When a patient slumps forward in the exoskeleton, the left shoulder strap pulls 300 N forward on a webbing behind the back plate. This piece passes that pull to the electronics box.

Datum: the box's top face, its front edge and the robot's middle. The back plate's rear face is level with the front edge. The webbing lies against it, 25 mm wide and 1.5 thick, 78 mm up and 62 mm left of the middle. Two M4 screws come through plate and webbing there, 6 mm to either side of its centre, and need threads in you.

The box has two M5 threads, 80.5 mm left of the middle, 28 and 40 mm behind the front edge. You stand in a gap: a hood reaches 75 mm from the middle and 58 mm up, and a battery latch starts at 88 mm and ends 50 mm up. One left-hand piece per robot, 100 a year.

The gap between hood and latch is 13 mm, so the stay is an upright blade 9 mm thick, with 1 mm free beside the hood and 3 beside the latch.

Above the hood a head turns inward over it to reach the webbing. It is 16 mm high and 8 thick, takes the two M4 threads, and clamps the webbing flat against the back plate.

The pull acts 66 mm above the foot, so the blade deepens from 8 mm at the head to 15 at its root. There 300 N × 66 mm on 340 mm³ gives about 60 MPa, and the twist from the webbing, 18.5 mm inboard, some 20 MPa of shear. The foot runs backward, 12 mm thick, under two M5 screws. Tipping about the front edge loads the rear one with some 410 N.

The inward head makes a bent sheet awkward, so I mill it from a 7075 block, with a 6.6 mm radius where blade meets foot. It is anodised.

CAD program (build123d, mm):

```python
"""Left shoulder stay.

X points forward, Y up and Z to the wearer's right. The box's top face is at y = 502, its front edge at x = -140 and the robot's middle at z = 0.
The right-hand twin is drawn first, and then mirrored.
"""

import functools
import math
from build123d import *

BOX_FRONT = -140
BOX_BACK = -190
BOX_TOP = 502
LIFTER_Y = 580
LIFTER_Z = 62
STRAP_CLAMP, CLAMP_SCREWS = (16, 26, 4.76), (-6, 6)  # the head's height and its width over the webbing (the third size isn't used here); the screws' places from the webbing's centre
STAY_Z, STAY_THICK, STAY_HEAD, STAY_FOOT, STAY_SCREWS = 80.5, 9, 8, 12, (-168, -180)


def outline(corners):
    """A face on the XY plane from corners (x, y), or (x, y, radius) where they are rounded."""
    points, ends = [Vector(c[0], c[1]) for c in corners], []
    for k, (p, c) in enumerate(zip(points, corners)):
        if len(c) < 3 or not c[2]:
            ends.append((p,))
            continue
        a, b = (points[k - 1] - p).normalized(), (points[(k + 1) % len(points)] - p).normalized()
        half = math.acos(a.dot(b)) / 2
        run = c[2] / math.tan(half)
        ends.append((p + a * run, p + (a + b).normalized() * (c[2] / math.sin(half) - c[2]), p + b * run))
    edges = []
    for here, after, p, q in zip(ends, ends[1:] + ends[:1], points, points[1:] + points[:1]):
        if len(here) == 3:
            edges.append(Edge.make_three_point_arc(*here))
        assert (after[0] - here[-1]).dot((q - p).normalized()) > -1e-6, f"radii overlap between {p} and {q}"
        if (after[0] - here[-1]).length > 1e-6:
            edges.append(Edge.make_line(here[-1], after[0]))
    face = Face(Wire(edges))
    return face if face.normal_at().Z > 0 else -face


def oblong(x0, y0, x1, y1, r=0):
    return [(x0, y0, r), (x1, y0, r), (x1, y1, r), (x0, y1, r)]


SIDE = Plane.XY  # sketch in x, y; thickness along z
X, Y, Z = Vector(1, 0, 0), Vector(0, 1, 0), Vector(0, 0, 1)


def pad(corners, low, high, plane=SIDE, mode=Mode.ADD):
    """Extrudes an outline between two levels over a plane."""
    face = outline(corners) if isinstance(corners, list) else corners
    extrude(plane.offset(min(low, high)) * face, abs(high - low), dir=plane.z_dir, mode=mode)


def spun(profile, places=((0, 0, 0),), way=Z, mode=Mode.ADD):
    """Revolves a profile of (radius, height) at each place, with its height along way."""
    solid = Solid.revolve(Plane.XZ * outline(profile), 360, Axis.Z)
    add([Plane(tuple(p), z_dir=way) * solid for p in places], mode=mode)


def holes(places, way, d, depth, lead=0):
    """Plain holes that go in along way, with a lead-in chamfer if one is given."""
    mouth = [(d / 2 + lead, 0), (d / 2, lead)] if lead else [(d / 2, 0)]
    spun([(0, 0), *mouth, (d / 2, depth), (0, depth)], places, way, Mode.SUBTRACT)


CLEAR = {2.5: 2.9, 3: 3.4, 4: 4.5, 5: 5.5, 6: 6.6, 8: 9}


@functools.cache
def make_right_shoulder_stay():
    """Stands on the electronics box and takes a shoulder strap's pull: the lifter, which is the strap's webbing, is clamped between its head and the back plate."""
    face, low, high, foot = BOX_FRONT - WEBBING, LIFTER_Y - STRAP_CLAMP[0] / 2, LIFTER_Y + STRAP_CLAMP[0] / 2, BOX_TOP + STAY_FOOT
    with BuildPart() as p:
        pad([(face, BOX_TOP), (face, high), (face - STAY_HEAD, high), (face - STAY_HEAD, low), (face - 15, foot, 6.6), (BOX_BACK + 4, foot, 1), (BOX_BACK + 4, BOX_TOP)],
            STAY_Z - STAY_THICK / 2, STAY_Z + STAY_THICK / 2)
        pad(oblong(face - STAY_HEAD, low, face, high), LIFTER_Z - STRAP_CLAMP[1] / 2, STAY_Z)
        holes([(x, foot, STAY_Z) for x in STAY_SCREWS], -Y, CLEAR[5], STAY_FOOT)
        holes([(face, LIFTER_Y, LIFTER_Z + z) for z in CLAMP_SCREWS], -X, 4, STAY_HEAD)
    return p.part


WEBBING = 1.5
part = make_right_shoulder_stay()

with BuildPart() as twin:
    add(part)
    mirror(about=Plane.XY, mode=Mode.REPLACE)

result = twin.part
```
